The head of a miter gauge pushes boards past a router cutter at a set angle.

Datum: the pivot's axis at the table's face; x away from the board, y across, z up.

- It lies on a steel bar that runs flush in the table, and turns on an 8 mm shoulder, 12.2 mm long under its screw head.
- An 8 mm stud in the bar at x = 46 carries a clamp handle with a 16 mm washer. Swing at least 50 degrees each way.
- A fixed pointer ends at x = 69, its wire 16 mm above the table. Its post, 3 mm thick, stands at x = 90. Angles are read to one degree.
- A stop in the bar offers a face at y = -5.7, around x = 79, z = 7, and folds back to let the head swing past. The head must come to rest on it at square and at 45 degrees each way, each adjustable.
- 100 N from the board, up to 60 mm off centre. Boards about 20 mm thick.
- Entering the table, it may sit 0.4 mm low.
- 200 a year; a casting die would not pay.

Without a die, the shape has to come out of stock. Aluminium angle in 6061-T6 already has the L of fence and base, so the head is milled from it, tumbled and anodised.

The base is 12 mm thick, 0.2 mm less than the shoulder, so it turns freely until clamped. The pivot hole is 8.05 mm for little play. A curved slot, 8.5 mm wide at 46 mm radius, gives 60 degrees each way and ends against the stud.

The fence is 164 mm wide, so 60 mm off centre is still on it, and 46 mm high, 11 mm thick. Its face is 20 mm ahead of the pivot.

Three lugs on the rim carry M4 screws, 7 mm above the sole and 79 mm out, one for each stop angle. The long radius makes a small error at the screw a small angle.

Engraved ticks, one a degree and longer every five, end at 72 mm radius, under the pointer. A 1 mm bevel round the sole lifts the head onto the table.

The model, in FreeCAD:

```python
"""Gauge head."""

from math import cos, hypot, radians, sin, sqrt

import FreeCAD as App
import Part
from FreeCAD import Vector

SOLE_LEAD = 1
FACE_X, FENCE_T, FENCE_W, FENCE_TOP_W, FENCE_H, FENCE_END_H, FENCE_R = -20, 11, 164, 104, 46, 16, 12
HEAD_R, HEAD_T, ROOT_R = 73, 12, 7
SWING, ARC_R, ARC_W = 60, 46, 8.5  # curved slot
PIVOT_D = 8
PIVOT_HOLE = PIVOT_D + 0.05  # the shoulder is bought at size, so the play and the room for anodising are in the hole
TICK_R, TICK_LONG, TICK_SHORT, TICK_DEPTH, TICK_GROUP = 72, 8, 4, 0.25, 5  # a tick a degree
STOP_ANGLES = (-45, 0, 45)
STOP_R = 79
STOP_Z = 7
STOP_THREAD = 4
LUG_Y, LUG_W, LUG_R, LUG_FILLET = -13, 8, 84, 3.5


def turned(body, angle):
    return body.rotated(Vector(0, 0, 0), Vector(0, 0, 1), angle)


def upright_edges(body):
    return [edge for edge in body.Edges if edge.BoundBox.ZLength > 1]


def make_fence():
    half = [(FENCE_W / 2, 0), (FENCE_W / 2, FENCE_END_H), (FENCE_TOP_W / 2, FENCE_H)]
    outline = half + [(-y, z) for y, z in reversed(half)] + half[:1]
    profile = Part.makePolygon([Vector(FACE_X, y, z) for y, z in outline])
    fence = Part.Face(profile).extrude(Vector(FENCE_T, 0, 0))
    corners = [edge for edge in fence.Edges if edge.BoundBox.XLength > 1 and edge.CenterOfMass.z > 1]
    return fence.makeFillet(FENCE_R, corners)


def make_head():
    """The base: the fence's foot, half-round protractor and the three stop lugs."""
    root_x = FACE_X + FENCE_T
    arc = Part.Arc(Vector(0, -HEAD_R, 0), Vector(HEAD_R, 0, 0), Vector(0, HEAD_R, 0)).toShape()
    foot = Part.makePolygon([
        Vector(0, HEAD_R, 0),
        Vector(root_x, HEAD_R, 0),
        Vector(root_x, FENCE_W / 2, 0),
        Vector(FACE_X, FENCE_W / 2, 0),
        Vector(FACE_X, -FENCE_W / 2, 0),
        Vector(root_x, -FENCE_W / 2, 0),
        Vector(root_x, -HEAD_R, 0),
        Vector(0, -HEAD_R, 0),
    ])
    head = Part.Face(Part.Wire([arc] + foot.Edges)).extrude(Vector(0, 0, HEAD_T))
    roots = [
        edge
        for edge in upright_edges(head)
        if abs(edge.CenterOfMass.x - root_x) < 0.01 and abs(abs(edge.CenterOfMass.y) - HEAD_R) < 0.01
    ]
    head = head.makeFillet(ROOT_R, roots)

    lug = Part.makeBox(LUG_R, LUG_W, HEAD_T, Vector(0, LUG_Y - LUG_W / 2, 0))
    head = head.multiFuse([turned(lug, angle) for angle in STOP_ANGLES]).removeSplitter()
    corners = [
        edge
        for edge in upright_edges(head)
        if edge.CenterOfMass.x > 1 and abs(hypot(edge.CenterOfMass.x, edge.CenterOfMass.y) - HEAD_R) < 0.01
    ]
    return head.makeFillet(LUG_FILLET, corners)


def make_slot():
    x, y = cos(radians(SWING)), sin(radians(SWING))
    outer, inner = ARC_R + ARC_W / 2, ARC_R - ARC_W / 2
    tip_x, tip_y = ARC_R * x - ARC_W / 2 * y, ARC_R * y + ARC_W / 2 * x
    arcs = [
        Part.Arc(Vector(outer * x, -outer * y, 0), Vector(outer, 0, 0), Vector(outer * x, outer * y, 0)),
        Part.Arc(Vector(outer * x, outer * y, 0), Vector(tip_x, tip_y, 0), Vector(inner * x, inner * y, 0)),
        Part.Arc(Vector(inner * x, inner * y, 0), Vector(inner, 0, 0), Vector(inner * x, -inner * y, 0)),
        Part.Arc(Vector(inner * x, -inner * y, 0), Vector(tip_x, -tip_y, 0), Vector(outer * x, -outer * y, 0)),
    ]
    return Part.Face(Part.Wire([arc.toShape() for arc in arcs])).extrude(Vector(0, 0, HEAD_T))


def make_tick(length):
    side = TICK_DEPTH * sqrt(2)
    return (
        Part.makeBox(length, side, side, Vector(TICK_R - length, -side / 2, -side / 2))
        .rotated(Vector(0, 0, 0), Vector(1, 0, 0), 45)
        .translated(Vector(0, 0, HEAD_T))
    )


part = make_head().fuse(make_fence()).removeSplitter()
sole = min(part.Faces, key=lambda face: face.CenterOfMass.z)
part = part.makeChamfer(SOLE_LEAD, sole.Edges)
part = part.cut(make_slot())
part = part.cut(Part.makeCylinder(PIVOT_HOLE / 2, HEAD_T))

stop_hole = Part.makeCylinder(
    STOP_THREAD / 2, 2 * LUG_W, Vector(STOP_R, LUG_Y - LUG_W, STOP_Z), Vector(0, 1, 0)
)
for angle in STOP_ANGLES:
    part = part.cut(turned(stop_hole, angle))

ticks = [
    turned(make_tick(TICK_SHORT if angle % TICK_GROUP else TICK_LONG), angle)
    for angle in range(-SWING, SWING + 1)
]
part = part.cut(ticks)

result = part
Part.show(result)
```
